A robotic mower's wheel drive is bolted into the side of its plastic tub, and the joint must keep out splashing water (IPX4).

- The drive's aluminium flange bears on four plastic bosses, 8.5 mm across, on a radius of 38 mm. They set its position; the seal must not carry it.
- Inside the bosses runs a flat plastic ring, from 58.5 to 64 mm in diameter, 1.2 mm below the flange.
- A round aluminium spigot, 57.4 mm across, passes through the middle.
- The joint stays closed for years, outdoors, and is opened only for repair.
- 6,000 are needed a year.

Because the bosses stop the flange, the gap is 1.2 mm whatever the screws are tightened to. The seal only has to be a little thicker than that. I take 1.5 mm EPDM sheet, which is squeezed by a fifth: enough to follow a moulded face, with little push against the screws.

EPDM suits rain and sunlight, and there is no oil at this joint. A flat ring needs only a cutting die.

The bore of 58 mm slips over the spigot, which centres the ring during assembly. The ring is 4 mm wide, so its outside is 66 mm. It covers the whole sealing face with 1 mm to spare, and stays 0.75 mm inside the bosses, so no rubber can be trapped under the flange where the metal must seat.

CAD program (FreeCAD, mm):

```python
"""Drive gasket."""

import FreeCAD as App
import Part
from FreeCAD import Vector

SEAT_BORE = 58
GASKET_T = 1.5
GASKET_W = 4


def tube(bore, outside, z0, z1):
    base = Vector(0, 0, z0)
    outer = Part.makeCylinder(outside / 2, z1 - z0, base)
    inner = Part.makeCylinder(bore / 2, z1 - z0, base)
    return outer.cut(inner)


bore = SEAT_BORE
outside = SEAT_BORE + 2 * GASKET_W
z0 = 0
z1 = GASKET_T

ring = tube(bore, outside, z0, z1)

result = ring
Part.show(result)
```
